- We need 360,000 a year: twelve in each of 30,000 safety switches.
- The part is the touching face of a switch contact. Six sit on fixed terminals and six on moving bridges, all alike.
- Both carriers are brass strip, 0.8 mm thick, with a 1.6 mm hole. The terminal is 4.2 mm wide. The bridge is 4.3 mm wide, and its hole lies 1.8 mm from the end.
- With the contact closed, the facing strip surfaces are 1.2 mm apart.
- Behind the terminal's hole is a groove in the plastic, 2.5 mm wide and 0.33 mm deep; otherwise the strip lies against the wall.
- Each bridge floats on one central spring and may tilt slightly. It presses with 0.8 to 1.2 N, shared by two tips.
- Duty: 3 A at 240 V AC, 5 A continuous. A light weld is torn open with 10 N, and the tip must stay in its strip.
- Sealed, dry room, -25 to +80 °C.

Each tip gets only 0.4 to 0.6 N, so its surface must conduct well under light pressure. Fine silver does, and it is soft enough to head cold from wire and to rivet without bending the 0.8 mm strip. At 360,000 a year, heading also wastes almost none of it.

The head is 0.6 mm high, half of the 1.2 mm between closed strips, so one tip serves both sides. At 3 mm in diameter it leaves 0.6 mm of terminal on each side and 0.3 mm at the bridge's end. Its edge is rounded to 0.3 mm, so a tilted bridge does not rest on a sharp corner; a flat of 2.4 mm remains.

Once set, the shank fills the 1.6 mm hole. The tail is spread to 2.2 mm and is 0.3 mm high, which fits the groove behind the terminal. Tearing a weld shears the tail round the hole: 10 / (π x 1.6 x 0.3) = 7 MPa, little even for soft silver.

The model, in build123d:

```python
"""Contact tip. Silver rivet as set; z = 0 is the underside of its head"""

from build123d import *

STRIP_T = 0.8
TIP_D = 3
TIP_H = 0.6
RIVET_HOLE_D = 1.6
TAIL_D = 2.2
TAIL_H = 0.3
shank_d = RIVET_HOLE_D
tail_d = TAIL_D
tail_h = TAIL_H

with BuildPart() as tip:
    for d, z, h in ((TIP_D, 0, TIP_H), (shank_d, 0, -STRIP_T), (tail_d, -STRIP_T, -tail_h)):
        with BuildSketch(Plane.XY.offset(z)):
            Circle(d / 2)
        extrude(amount=h)
    fillet(tip.edges().sort_by(Axis.Z)[-1], TIP_H / 2)

result = tip.part
```
